The support bar of a server's cable arm turns about 3 degrees on its bracket each time the server is drawn out, and this part is its pivot. The bar's floor, 0.91 mm thick with a 3.7 mm hole, lies on the bracket's foot. The foot is 1.52 mm thick, with a 2.6 mm hole that opens at 90 degrees to 4.2 mm at the underside. Nothing may stand below the foot, since the rack unit ends there. Above, the bar is a channel open 8.4 mm wide, and the arm's clip passes 6 mm over the foot. The bar's weight rests on the foot directly, so the pivot only resists lifting and the few newtons of sliding drag. Plan for 50,000 a year.

One sheet must turn and the other must hold the pivot fast, with nothing below. A shoulder rivet does this in one piece. It is cold-headed from C10C and zinc-plated.

The shoulder is 3.5 mm in diameter and 1.11 mm long, 0.2 mm more than the bar's floor, so riveting clamps the shoulder to the foot and leaves the bar free. A 2.5 mm tail goes through the foot and is spread into the countersink, ending flush. An ordinary riveted end would stand about 0.9 mm proud, into the next unit.

The head is 6 mm across, which goes through the channel's 8.4 mm opening and covers the 3.7 mm hole. At 1.1 mm thick its top is 2.2 mm above the foot, well under the passing clip. It has a shallow 4 mm dimple.

The model, in FreeCAD:

```python
"""Bar pivot."""

import FreeCAD as App
import Part
from FreeCAD import Vector

BRACKET_T = 1.52
BAR_T = 0.91
END_PLAY = 0.2
SHOULDER_D, TENON_D, RIVET_HEAD, RIVET_HEAD_H = 3.5, 2.5, 6, 1.1
SINK_D = 4.2
DIMPLE_D, DIMPLE_H = 4, 0.5  # in the bar pivot's head

shoulder_z = -(RIVET_HEAD_H + BAR_T + END_PLAY)
end_z = shoulder_z - BRACKET_T

# Half section, from the dimple's floor round to the tenon's end
section = [
    (0, -DIMPLE_H),
    (DIMPLE_D / 2 - DIMPLE_H, -DIMPLE_H),
    (DIMPLE_D / 2, 0),
    (RIVET_HEAD / 2, 0),
    (RIVET_HEAD / 2, -RIVET_HEAD_H),
    (SHOULDER_D / 2, -RIVET_HEAD_H),
    (SHOULDER_D / 2, shoulder_z),
    (TENON_D / 2, shoulder_z),
    (TENON_D / 2, end_z + (SINK_D - TENON_D) / 2),
    (SINK_D / 2, end_z),  # set flush
    (0, end_z),
]
points = [Vector(x, 0, z) for x, z in section]
profile = Part.Face(Part.makePolygon(points + points[:1]))
pivot = profile.revolve(Vector(0, 0, 0), Vector(0, 0, 1), 360)

result = pivot
Part.show(result)
```
